Below each pair of cabinet doors on a robot bench runs a sill, which closes the frame and carries the lower door pivots. 160 a year.

Datum: middle of the sill's length, at its front face.

- It fits between two posts, 50 mm square, whose inner faces are 700 mm apart. The floor sheet behind it lies level with its top, 50 mm above its underside.
- Two caster pads, 8 mm thick, are welded to its back along the lower edge, each from 250 to 350 mm from the middle. They pass it part of the bench's 215 kg.
- Pivots at x = ±328, 9 mm behind the front face. Each is a bolt put in from below, with an M6 thread 12 mm long and then a 5 mm pin that must stand 10 mm out of the top.
- A removable post between the doors stands on the top, held by two M4 screws at x = ±10, 37 mm behind the front.
- The heaviest door weighs about 2.2 kg.
- The doors must come off without unbolting the frame.

The pivot bolt wants two supports, one above the other, and a hollow section gives them for nothing. I use 50 x 50 x 2 mm tube in S235, sawn to 700 mm and drilled before it is welded in. The casters bend it little: half the bench's weight, 1050 N, set 50 mm from one end gives under 10 MPa, and S235 yields at 235.

At each pivot the lower wall has a 9 mm hole for an M6 rivet nut. The upper wall has a 5.2 mm hole that guides the 5 mm pin. The door's 2.2 kg rests on a washer on the sill, and its sideways pull is taken by a pin held over nearly the full height of the tube. Unscrewing the bolt downward frees the door.

On its way in the pin must first pass the nut's M6 thread, which is only 4.92 to 5.15 mm wide inside, so a 5 mm pin would jam in a narrow one. Once the nuts are set, a 5.1 mm drill is therefore run through each from below. It takes only the tips of the thread, which stays within those limits, and gives the pin 0.1 mm of room. In the 5.2 mm hole above, the pin has 0.2 mm of play, which a cabinet door can bear.

A 2 mm wall holds fewer than three turns of an M4 thread. The two holes for the removable post are therefore 6 mm, for flush rivet nuts.

A 4.5 mm hole in the side vents the tube during welding.

CAD program (FreeCAD, mm):

```python
"""Sill. The origin is the middle of the tube, so the front face lies at y = -25 and the top at z = 25."""

import FreeCAD as App
import Part
from FreeCAD import Vector

Y = Vector(0, 1, 0)
Z = Vector(0, 0, 1)


def field(columns, rows, across, down):
    """Spots in columns and rows about their middle."""
    return [((i - (columns - 1) / 2) * across, (j - (rows - 1) / 2) * down) for j in range(rows) for i in range(columns)]


def moved(spots, u, v):
    return [(a + u, b + v) for a, b in spots]


def on_y(y, spots=((0, 0),)):
    return [Vector(u, y, v) for u, v in spots]


def on_z(z, spots=((0, 0),)):
    return [Vector(u, v, z) for u, v in spots]


BENCH_W = 800
TUBE = 50
TUBE_WALL = 2
TUBE_R = 3
OPENING = BENCH_W - 2 * TUBE
DOOR_GAP = 2
HINGE_IN = 20
HINGE_Y = 9
HINGE_PIN = 5
HINGE_X = OPENING / 2 - DOOR_GAP - HINGE_IN
DOOR_POST_SCREWS = moved(field(2, 1, 20, 0), 0, 37)
RIVET_NUT, FLUSH_NUT = (9, 14, 1), (6, 10.5)  # hole, length and rim of the M6; hole and length of the M4. Once set, the M6 is opened to 5.1 for the pin


def rounded_bar(length, width, height, r):
    """Bar along x about the origin, with its long edges rounded."""
    bar = Part.makeBox(length, width, height, Vector(-length / 2, -width / 2, -height / 2))
    return bar.makeFillet(r, [e for e in bar.Edges if e.BoundBox.XLength > length / 2])


def bore(points, way, d):
    """Bores through the tube wall in a face that looks along way."""
    return [Part.makeCylinder(d / 2, 2 * TUBE_WALL, p + way * (TUBE_WALL / 2), way * -1) for p in points]


def tube(length, height=TUBE, hinges=0):
    """Square tube; hinges: 1 for the sill under a pair of doors, -1 for the rail over them."""
    bar = rounded_bar(length, TUBE, height, TUBE_R)
    bar = bar.cut(rounded_bar(length, TUBE - 2 * TUBE_WALL, height - 2 * TUBE_WALL, TUBE_R - TUBE_WALL))
    pivots = [(x, HINGE_Y - TUBE / 2) for x in (-HINGE_X, HINGE_X)]
    holes = []
    if hinges:
        holes += bore(on_z(-height / 2, pivots), Z * -1, RIVET_NUT[0] if hinges > 0 else FLUSH_NUT[0])
        holes += bore(on_z(hinges * height / 2, moved(DOOR_POST_SCREWS, 0, -TUBE / 2)), Z * hinges, FLUSH_NUT[0])
    if hinges > 0:
        holes += bore(on_z(height / 2, pivots), Z, HINGE_PIN + 0.2)
    holes += bore(on_y(TUBE / 2, [(length / 2 - 130, 0)]), Y, 4.5)  # vent for welding
    return bar.cut(holes)


def make_sill():
    return tube(OPENING, hinges=1)


result = make_sill()
Part.show(result)
```
